- Takes the first knock at the body's nose on a small quadcopter, ahead of the camera housing.
- Datum: middle of the frame's straight front edge, at its underside.
- The frame's nose is 21.6 mm wide and 4.6 mm thick. The ground is 2 mm below it.
- Two countersunk M2 screws with 3.8 mm heads enter from below, 2.5 mm behind the edge and 9 mm apart. They pass through the frame into the camera housing.
- The housing stands on the frame and reaches 2.6 mm ahead of the edge.
- A loaded craft of 148 g may fall 1 m, nose first: 1.5 J, shared with the turf.
- Replaced by students; 300 a year plus spares.

The two screws that already hold the camera housing can hold this piece too, so replacing it needs no other fastener. It is L-shaped in section. A 2 mm tongue lies under the frame, filling the space down to the ground, and a 1.9 mm wall stands in front with 0.3 mm of play.

Two round lobes reach 5.4 mm ahead of the frame's edge, 2.8 mm beyond the housing, so they touch a flat wall before it does. Each lobe has a 2.4 mm hole, which leaves a 1.6 mm wall in front that can give.

Sintered PA12 suits a piece meant to be struck: it bends before it breaks, and it needs no mould. The countersinks are 4.8 mm wide and keep the heads off the ground. How much of the 1.5 J the lobes take is to be tested.

The part in FreeCAD (millimetres):

```python
"""Nose bumper. The brief's datum lies at (-62, 0, 2); -x points ahead, and z = 0 is the ground."""

import FreeCAD as App
import Part
from FreeCAD import Vector

FRAME_Z = 2
FRAME_T = 4.6
DECK = FRAME_Z + FRAME_T
M2_CLEAR = 2.4
HEAD_D = 3.8
SUNK_RIM = 0.3
SUNK_DROP = 0.2
COUNTERSINK_D = HEAD_D + 2 * (SUNK_RIM + SUNK_DROP)
NOSE_SCREW = (-59.5, 4.5)
NOSE_X = -62
NOSE_HALF = 10.8
BUMPER_X, BUMPER_END, BUMPER_HALF, BUMPER_PLAY = -64.2, -56, 9.4, 0.3
LOBE_AT, LOBE_D, LOBE_BORE, LOBE_Z = (-64.2, 6.3), 6.4, 2.4, 3.6


def both(point):
    return [(point[0], -point[1]), point]


bumper = Part.makeBox(BUMPER_END - BUMPER_X, 2 * BUMPER_HALF, DECK, Vector(BUMPER_X, -BUMPER_HALF, 0))
bumper = bumper.makeFillet(1, [e for e in bumper.Edges if e.BoundBox.ZLength > DECK / 2])

lobes = [Part.makeCylinder(LOBE_D / 2, DECK - LOBE_Z, Vector(x, y, LOBE_Z)) for x, y in both(LOBE_AT)]
bumper = bumper.multiFuse(lobes).removeSplitter()

# the frame's nose lies in this step
bumper = bumper.cut(Part.makeBox(BUMPER_END - BUMPER_X, 2 * NOSE_HALF, FRAME_T,
                                 Vector(NOSE_X - BUMPER_PLAY, -NOSE_HALF, FRAME_Z)))

for x, y in both(LOBE_AT):
    bumper = bumper.cut(Part.makeCylinder(LOBE_BORE / 2, DECK - LOBE_Z, Vector(x - 0.4, y, LOBE_Z)))

for x, y in both(NOSE_SCREW):
    bumper = bumper.cut(Part.makeCylinder(M2_CLEAR / 2, DECK, Vector(x, y, 0)))
    bumper = bumper.cut(Part.makeCone(COUNTERSINK_D / 2, M2_CLEAR / 2, (COUNTERSINK_D - M2_CLEAR) / 2,
                                      Vector(x, y, 0)))

result = bumper.removeSplitter()
Part.show(result)
```
